At a robot arm's elbow, a balance spring on the right side lifts the forearm. This part holds the spring's upper pin. From the elbow axis, x runs back and z up.

- It lies on the outside of a bracket leg, 25.5 mm from the arm's middle. The leg runs from x = 17.5 to 58 and from z = -27.5 to 17. Four M2.5 screws pass through both into the servo, at x = 22 and 40, z = ±12.5. A bearing arm lies on this part's outside, under the same screws.
- Spring pin: M4, at x = 44, z = 104, pointing outwards. The spring pulls up to 54 N, downwards and leaning 29° forwards, 21 mm out from this part's outer face.
- A fork turns about the axis in the same plane. It reaches back to x = 17 at most, below z = 33.
- A 6 mm cable loops over the elbow along the arm's middle.
- It rides on the arm, so every gram counts. Damp air. Quantity: 50 a year.

The spring pulls beside the plate, not in it. To the middle of the sheet the lever is 22 mm, so the plate must resist 54 N × 22 mm = 1.2 N m of bending, besides the pull itself. Just below the pin it is about 25 mm wide; in 2 mm aluminium 5052 that is 1,190 / 16.5 = 72 MPa, under two fifths of the yield.

The rear edge is bent inwards as a 14 mm lip. It runs almost up to the pin and stiffens the long plate against that bending. It ends 13.5 mm from the arm's middle, so the cable loop stays free.

The front edge starts at x = 17.5, just behind the fork's sweep, and slopes back to a rounded tip at z = 113. Metal there would carry nothing.

The four 2.9 mm holes share the servo's screws, so the cheek needs no fasteners of its own below. At the tip a 5.4 mm hole takes a clinch nut, because 2 mm of aluminium is too thin for an M4 thread. It is laser cut, bent once and powder coated.

The model, in CadQuery:

```python
"""Right cheek."""

import math
import cadquery as cq

PLATE, SHEET = 3, 2
BEND_RADIUS = {PLATE: 4, SHEET: 2}
SHEET_BEND = SHEET + BEND_RADIUS[SHEET]
CLEAR = {2: 2.4, 2.5: 2.9, 3: 3.4, 4: 4.5, 5: 5.5, 6: 6.6}  # ISO 273 medium
CLINCH = {4: (5.4, 7.9, 2), 5: (6.4, 8.7, 2), 6: (8.7, 11, 4)}  # self-clinching nuts: hole, body, height
LARGE = dict(face=22, face_holes=((22, 40), 12.5))
SHIM = 0.5  # a bent fork goes on with this much room a side; shims of 0.2 to 0.8 are picked to fill it
SADDLE_X, SADDLE_LOW, SADDLE_TOP, SADDLE_HALF = (17.5, 58), 27.5, 17, LARGE["face"] + SHIM + PLATE
CHEEK_TIP, CHEEK_TIP_R, CHEEK_LIP, CHEEK_BACK = (44, 104), 9, 14, 62


def side_plane(y):
    """The plane at y; its sketch runs in x and z, and a negative extrusion goes to the right."""
    return cq.Workplane("XZ", origin=(0, y, 0))


def plate(y, points, thick):
    """A plate through the points; a third number rounds that corner."""
    body = side_plane(y).polyline([point[:2] for point in points]).close().extrude(-thick)
    for x, z, radius in (point for point in points if len(point) > 2):
        corner = cq.selectors.NearestToPointSelector((x, y + thick / 2, z))
        body = body.edges("|Y").edges(corner).fillet(radius)
    return body


def flange(x, y, low, high, thick, reach):
    """A right-angle bend off the plate's back edge, from low to high, with its lip turned inward.
    reach is its outside height."""
    inner = BEND_RADIUS[thick]
    outer = inner + thick
    center, tip = y - inner, y + thick - reach
    mid = math.sqrt(0.5)
    return (
        cq.Workplane("XY", origin=(0, 0, low))
        .moveTo(x, center + outer)
        .threePointArc((x + outer * mid, center + outer * mid), (x + outer, center))
        .lineTo(x + outer, tip)
        .lineTo(x + inner, tip)
        .lineTo(x + inner, center)
        .threePointArc((x + inner * mid, center + inner * mid), (x, center + inner))
        .close()
        .extrude(high - low)
    )


def holes(y, points, d, depth):
    """A cutter for a hole at each point."""
    return side_plane(y).pushPoints(points).circle(d / 2).extrude(-depth)


inside, (x, z), back = SADDLE_HALF, CHEEK_TIP, CHEEK_BACK - SHEET_BEND
screw_xs, screw_z = LARGE["face_holes"]
elbow_case_screws = [(sx, s * screw_z) for sx in screw_xs for s in (-1, 1)]

right = plate(
    inside,
    [
        (SADDLE_X[0], -SADDLE_LOW, 2),
        (back, -SADDLE_LOW),
        (back, z - CHEEK_TIP_R),
        (x + CHEEK_TIP_R, z + CHEEK_TIP_R, CHEEK_TIP_R - 1),
        (x - CHEEK_TIP_R + 2, z + CHEEK_TIP_R, CHEEK_TIP_R - 1),
        (SADDLE_X[0], SADDLE_TOP, 10),
    ],
    SHEET,
)
right = right.union(flange(back, inside, -SADDLE_LOW, z - CHEEK_TIP_R, SHEET, CHEEK_LIP))
right = right.cut(holes(inside, elbow_case_screws, CLEAR[2.5], SHEET))
right = right.cut(holes(inside, [CHEEK_TIP], CLINCH[4][0], SHEET))

result = right
```
